A spring balancer for a robot arm is a steel can that hangs from a lug. This part closes the can's upper end and carries the lug. Datum: the axis of the pin in the lug, distances down the can.

- Lug: a steel plate, 30 mm thick and 92 mm wide, ends at 60 mm and is welded on centrally.
- Can: steel tube, 174 mm outside, 5 mm wall, begins at 70 mm and is welded on all round.
- The can is closed last, in a press, over a loaded spring. The part must find its own centre in the tube.
- Moving parts inside the can come up to 91 mm when the arm is upright.
- Pull between lug and can: up to 7.9 kN, changing with every swing.
- Scale must not enter. 3,000 a year.

A plain disc does the job, if it welds well and does not flex. I turn it from S355, like the tube and lug that it joins.

The rim is 10 mm thick and 174 mm across, flush with the can. A step of 163.6 mm enters the 164 mm bore by 5 mm and centres the disc while the press holds it. Chamfers of 2 mm lead the step in and open a groove for the ring weld.

Inside the step the disc is 15 mm thick. Taken as a plate held at the tube, with the pull spread over the lug's foot, it sees about 1.5 x 7,900 / (π x 15²) x 2.3 = 39 MPa. That leaves room for the changing load and the welds. There is no hole, so scale has no way in.

The part in CadQuery (millimetres):

```python
"""Can head."""

import cadquery as cq

CAN_D = 174
CAN_WALL = 5
CAN_TOP = 60
CAN_RIM = 10
CAN_BORE = CAN_D - 2 * CAN_WALL

result = (
    cq.Workplane("XY", origin=(0, 0, CAN_TOP))
    .circle(CAN_D / 2)
    .extrude(CAN_RIM)
    .edges("%CIRCLE")
    .chamfer(2)
    .faces(">Z")
    .workplane(origin=(0, 0, 0))
    .circle((CAN_BORE - 0.4) / 2)
    .extrude(15 - CAN_RIM)
    .faces(">Z")
    .edges()
    .chamfer(2)
)
```
